The rear cable box of a servo motor needs a cover that can be taken off for service.

- Datum: the box's rim face, z outward; y up from the shaft.
- Rim outline: 110 wide, a half circle of radius 55 below the shaft, straight sides up to y 84, then an arch to y 108; the corners between sides and arch are rounded by 8.
- Screws: M5 at (±48, 46) and (±41.5, -24), heads 9.5 across.
- A sponge gasket, 3 thick, lies on the rim and should be held at 2.
- Inside, the edge of a bracket 80 wide at y 42 stands 1.1 above the rim.
- The lid must be earthed through the box, and splashes must not strike the gasket directly.
- Room: 27 mm behind the rim, 125 up, 72 down and to each side.
- 3,000 a year, at low cost.

A thin, shallow cover with no precise fits can come from the die complete, so it is pressure die cast in A380 with its four holes cast in. No machining follows, which helps to pay for the die.

The plate is 3 thick. Its inner face lies on the gasket, 2 above the rim, and so clears the bracket's edge by 0.9. Round each hole a pad, 8 across and 2 high, lands on the box: it stops the gasket at a third of squeeze whatever the screw torque, and carries the earth contact once masked from paint.

A skirt reaches 4.5 below the gasket face and overlaps the box by 2.5, so splashes meet metal first. It starts 0.3 clear of the rim's outline and opens at 4° for release. The outer edge is rounded by 2.

The model, in CadQuery:

```python
"""Lid."""

from math import radians, sqrt, tan
import cadquery as cq

CLEAR = {3: 3.4, 4: 4.5, 5: 5.5, 8: 9}
BOX_DEPTH = 28.7
BOX_W = 108
BOX_SHOULDER = 84
BOX_TOP = 107
BOX_CORNER = 7
BOX_DRAFT = 2
LID_SCREWS = [(side * x, y) for side in (-1, 1) for x, y in ((48, 46), (41.5, -24))]
LID_PAD_D = 8
LID_GASKET_SET = 2
LID_T, LID_DEPTH, LID_RIM, LID_PLAY, LID_EDGE = 3, 7.5, 2.2, 0.3, 2
RIM_GROWTH = BOX_DEPTH * tan(radians(BOX_DRAFT))


def level(z):
    return cq.Workplane("XY", origin=(0, 0, z))


def box_outline(grow):
    """Round about the shaft below, straight at the sides, arched at the top."""
    half, rise = BOX_W / 2, BOX_TOP - BOX_SHOULDER
    arch = (half ** 2 + rise ** 2) / (2 * rise)
    w = half + grow
    shoulder = BOX_TOP - arch + sqrt((arch + grow) ** 2 - w ** 2)
    return (
        cq.Sketch()
        .segment((w, 0), (w, shoulder))
        .arc((w, shoulder), (0, BOX_TOP + grow), (-w, shoulder))
        .segment((-w, shoulder), (-w, 0))
        .arc((-w, 0), (0, -w), (w, 0))
        .assemble()
        .vertices(">Y")
        .fillet(BOX_CORNER + grow)
        .reset()
    )


def make_lid():
    """Z = 0 is the face that lies on the gasket."""
    rim, inside = LID_DEPTH - LID_T, RIM_GROWTH + LID_PLAY
    cavity = (
        level(-rim)
        .placeSketch(box_outline(inside + rim * tan(radians(4))))
        .extrude(rim, taper=4)
    )
    lid = (
        level(-rim)
        .placeSketch(box_outline(inside + LID_RIM))
        .extrude(LID_DEPTH, taper=BOX_DRAFT)
        .faces(">Z").edges().fillet(LID_EDGE)
        .cut(cavity)
        .edges().filter(lambda e: abs(e.Center().z) < 0.01).fillet(0.6)
    )

    # the pads set the gasket's squeeze and earth the lid
    pad = cq.Solid.makeCone(LID_PAD_D / 2 - 0.1, LID_PAD_D / 2, LID_GASKET_SET)
    hole = cq.Solid.makeCone(CLEAR[5] / 2 + 0.15, CLEAR[5] / 2, LID_GASKET_SET + LID_T)
    screws = level(-LID_GASKET_SET).pushPoints(LID_SCREWS)
    return (
        lid
        .union(screws.eachpoint(lambda loc: pad.moved(loc), True))
        .cut(screws.eachpoint(lambda loc: hole.moved(loc), True))
        .edges("%CIRCLE")
        .filter(lambda e: abs(e.radius() - LID_PAD_D / 2) < 0.01)
        .fillet(0.5)
    )


result = make_lid()
```
